This cover closes the back of a servo motor over its encoder, keeps out splashes (IP54) and sheds heat. Datum: joint face and shaft axis.

The shield in front has a 53.97 mm spigot, 3 mm high, and four M3 threads at 33.5 mm radius, at 45°. Keep clear its 7 mm screw heads, at (35.5, 21.5) and every 90°, and its spare holes, at (21.5, 35.5) and every 90°. A 6.5 mm wire hole, 31 mm above the axis, must open into the sealed room.

The encoder is 35 mm across and ends 24 mm back; its cores loop round it out to 25 mm radius. On top goes a cable block, 30 x 17 x 11.6 mm with its gasket, on two M2.5 screws 10.5 mm either side of centre, 13 mm back, over an 11 x 7.5 mm window at 12.5 mm. Its lead may pull 100 N.

Room, block included: 51 mm long, 60 mm above the axis. Volume: 20,000 a year.

Fins, cap and cable tower in one piece suit die casting in A380, with everything drawn along the shaft axis. The joint face, spigot bore and tower top are machined, and so are the seal groove, the screw holes and the window, which lies across the draw.

Twenty-three fins stand on the cap, thinning from 2.6 mm at the foot to 1.6 mm for draft. The nineteen full ones alone add about 19 x 2 x 245 = 9,300 mm² to a cap side of some 5,400 mm². Fins are left out at the four cover screws and the tower. Scallops of 3.7 mm radius keep the shield's screws and spare holes open.

The room starts at 26.4 mm radius, which clears the looped cores, under a 2.8 mm end wall. The tower's seat is 38.8 mm above the axis, so the block ends near 50 mm.

The seal groove runs inside the cover screws and bends out round the cable duct and the wire hole, so water along a cover screw stays outside. The cable block's two screw holes break through into the duct, so those screws must go in with thread locker, which seals them. The groove is 1.15 mm deep and squeezes a 1.5 mm cord by 0.35 mm.

The model, in CadQuery:

```python
"""Encoder cover. z runs back from the joint face along the shaft axis, and y points up.
The Z_ constants count from the motor's mounting face, 109 mm ahead of the joint face."""

import math
import cadquery as cq

FRAME = 80
HALF = FRAME / 2
FLANGE_T, BODY_L, SHIELD_T = 9, 91, 9
Z_BODY = FLANGE_T
Z_SHIELD = Z_BODY + BODY_L
Z_BACK = Z_SHIELD + SHIELD_T
STOCK = 0.4                                     # on the machined faces of the castings
DRAFT = 1.5
CAST_R = 0.7
CLEARANCE = {2.5: 2.9, 3: 3.4, 4: 4.5}
PORT_NEAR, PORT_FAR = 21.5, 35.5                # the shield's screws and spare holes
GROOVE_W = 2
GROOVE_H = 1.15
COVER_SPIGOT_D, COVER_SPIGOT_H = 54, 3
Z_COVER = Z_BACK
FOOT_R, FOOT_T, SCALLOP_R = 39, 4, 3.7
CAP_R, CAP_L, CAP_EDGE, CAP_WALL = 28.6, 33.8, 3, 2.8
ROOM_R = 26.4
FIN_PLACES = 32
FIN_ROOT_T, FIN_END_T, FIN_EDGE = 2.7, 1.6, 0.6
FIN_KNEE, FIN_SHOULDER, FIN_END = (38.2, 27.6), (34.2, 30.4), 31.1
FIN_DROP, LOW_KNEE, LOW_SHOULDER = 2.2, (35.7, 29.2), (33.6, 30.6)    # four fins stand lower, beside the spare holes
COVER_SCREW_R = 33.5
TOWER_W, TOWER_TOP, TOWER_L = 30.6, 38.8, 30.3
DUCT_W, DUCT_R = 25, 34.5                       # inside the tower
SEAL_R, LOBE_R, LOBE_W, LOBE_BEND = 29.5, 36.5, 32, 5    # the O-ring runs inside the screws and round the duct
BLOCK_SCREW_X = 10.5
Z_SIGNAL_BLOCK = 122
LEAD_SLOT, LEAD_HOLE, LEAD_HOLE_Y = 11, 7.5, 0.5    # the window passes the encoder's plug
Z_SIGNAL_HOLE = Z_SIGNAL_BLOCK - LEAD_HOLE_Y
TOWER_HOLES = 8


def polar(r, angle):
    return r * math.cos(math.radians(angle)), r * math.sin(math.radians(angle))


def turned(point, angle):
    c, s = polar(1, angle)
    return point[0] * c - point[1] * s, point[0] * s + point[1] * c


def lean(length, angle):
    return length * math.tan(math.radians(angle))


SCREW_PORTS = [turned((PORT_FAR, PORT_NEAR), 90 * k) for k in range(4)]
SPARE_PORTS = [turned((PORT_NEAR, PORT_FAR), 90 * k) for k in range(4)]
COVER_SCREWS = [polar(COVER_SCREW_R, 45 + 90 * k) for k in range(4)]


def section(points):
    """Half of a round piece's section, from (radius, z) points; a third number rounds that corner."""
    half = cq.Sketch().polygon([p[:2] for p in [*points, points[0]]])
    for r, z, corner in (p for p in points if len(p) == 3):
        half = half.reset().vertices(cq.NearestToPointSelector((r, z, 0))).fillet(corner)
    return cq.Workplane("XZ").placeSketch(half.reset())


def spun(points, angle=360):
    """A round piece about the z axis, from its section's points."""
    return section(points).revolve(angle, (0, 0, 0), (0, 1, 0))


def roof(height, z):
    """A level plane at a height above the axis, with y toward the joint face."""
    return cq.Workplane(cq.Plane((0, height, z), (1, 0, 0), (0, 1, 0)))


COVER_SEAT = [(COVER_SPIGOT_D / 2 + 0.4, 0), (COVER_SPIGOT_D / 2, 0.4), (COVER_SPIGOT_D / 2, COVER_SPIGOT_H + 0.2), (ROOM_R - 1, COVER_SPIGOT_H + 0.2)]
FIN_ANGLES = [k * 360 / FIN_PLACES for k in range(FIN_PLACES) if k % 8 != 4 and abs(k - 8) > 2]
LOW_FINS = [a for a in FIN_ANGLES if a % 90 == 5 * 360 / FIN_PLACES]


def fin(drop, knee, shoulder):
    root = FOOT_T - 1
    ridge = [(FOOT_R - 0.1 - drop, root), knee, shoulder, (CAP_R - 1, FIN_END)]
    taper = (
        cq.Workplane("YZ")
        .polyline([(-FIN_ROOT_T / 2, 0), (FIN_ROOT_T / 2, 0), (FIN_END_T / 2, CAP_L - 2), (-FIN_END_T / 2, CAP_L - 2)])
        .close()
        .extrude(HALF)
    )
    return (
        section([(CAP_R - 1, root), *ridge])
        .extrude(FIN_ROOT_T, both=True)
        .intersect(taper)
        .edges()
        .filter(lambda e: abs(e.Center().y) > 0.1 and e.Center().x > CAP_R and e.Center().z > FOOT_T)
        .fillet(FIN_EDGE)
    )


def duct_outline():
    return (
        cq.Sketch()
        .circle(DUCT_R)
        .push([(0, 12 + HALF / 2)])
        .rect(DUCT_W, HALF, mode="i")
        .reset()
        .vertices(">Y")
        .fillet(1.5)
        .reset()
    )


def seal_path():
    return (
        cq.Sketch()
        .circle(LOBE_R)
        .push([(0, HALF / 2)])
        .rect(LOBE_W, HALF, mode="i")
        .reset()
        .circle(SEAL_R)
        .clean()
        .vertices(cq.selectors.BoxSelector((-HALF, SEAL_R / 2, -1), (HALF, HALF, 1)))
        .fillet(LOBE_BEND)
        .reset()
        .wires()
        .val()
    )


def cover_casting():
    cap_root = CAP_R + lean(CAP_L - FOOT_T, DRAFT)
    casting = spun(
        [(0, -STOCK), (FOOT_R + 0.2, -STOCK), (FOOT_R, FOOT_T, 0.7), (cap_root, FOOT_T, 1), (CAP_R, CAP_L, CAP_EDGE), (0, CAP_L)]
    ).rotate((0, 0, 0), (0, 0, 1), 90)
    tall_fin = fin(0, FIN_KNEE, FIN_SHOULDER)
    low_fin = fin(FIN_DROP, LOW_KNEE, LOW_SHOULDER)
    for a in FIN_ANGLES:
        blade = low_fin if a in LOW_FINS else tall_fin
        casting = casting.union(blade.rotate((0, 0, 0), (0, 0, 1), a))
    casting = (
        casting.edges()
        .filter(
            lambda e: math.hypot(e.Center().x, e.Center().y) < cap_root
            and FOOT_T + 5 < e.Center().z < CAP_L - 5
            and e.geomType() != "LINE"
        )
        .fillet(CAST_R)
    )
    # Webs fill the wedges between the tower and its neighbouring fins
    web = spun(
        [(CAP_R - 1, FOOT_T - 1), (cap_root + 3.6, FOOT_T - 1), (CAP_R + 3.3, FIN_KNEE[1], 1), (CAP_R - 1, FIN_KNEE[1])],
        2 * (90 - LOW_FINS[0]),
    ).rotate((0, 0, 0), (0, 0, 1), LOW_FINS[0])
    tower = (
        cq.Workplane("XY", origin=(0, TOWER_TOP + 0.3 + lean(TOWER_L, 2) - 23 / 2, -STOCK))
        .placeSketch(cq.Sketch().rect(TOWER_W, 23).vertices().fillet(2).reset())
        .extrude(TOWER_L + STOCK, taper=2)
        .faces(">Z")
        .edges()
        .fillet(0.6)
    )
    # The rim is scalloped beside the shield's screws and spare holes
    scallops = (
        cq.Workplane("XY", origin=(0, 0, -STOCK))
        .pushPoints(SCREW_PORTS + SPARE_PORTS)
        .circle(SCALLOP_R)
        .extrude(CAP_L, taper=-1)
    )
    # The encoder's room, and the duct to the cable block
    room = spun(
        [(0, -STOCK), (ROOM_R, -STOCK), (ROOM_R - lean(CAP_L - CAP_WALL, 1.8), CAP_L - CAP_WALL, 1.5), (0, CAP_L - CAP_WALL)]
    )
    duct = (
        cq.Workplane("XY", origin=(0, 0, -STOCK))
        .placeSketch(duct_outline())
        .extrude(TOWER_L + STOCK - CAP_WALL, taper=1.9)
    )
    return casting.union(web).union(tower).cut(scallops).cut(room).cut(duct)


joint = spun([(0, -2), (FRAME, -2), (FRAME, 0), *COVER_SEAT, (0, COVER_SEAT[-1][1])])
seal = seal_path()
groove = (
    cq.Workplane("XY")
    .newObject(seal.offset2D(GROOVE_W / 2) + seal.offset2D(-GROOVE_W / 2))
    .toPending()
    .extrude(GROOVE_H)
)

cover = (
    cover_casting()
    .cut(joint)
    .cut(roof(TOWER_TOP, 0).box(FRAME, FRAME, 5, centered=(True, True, False)))
    .cut(cq.Workplane("XY").pushPoints(COVER_SCREWS).circle(CLEARANCE[3] / 2).extrude(FOOT_T + 1))
    .cut(groove)
    .cut(roof(TOWER_TOP, Z_SIGNAL_HOLE - Z_COVER).slot2D(LEAD_SLOT, LEAD_HOLE).extrude(-TOWER_HOLES))
    .cut(
        roof(TOWER_TOP, Z_SIGNAL_BLOCK - Z_COVER)
        .pushPoints([(-BLOCK_SCREW_X, 0), (BLOCK_SCREW_X, 0)])
        .circle(2.5 / 2)
        .extrude(-TOWER_HOLES)
    )
)

result = cover
```
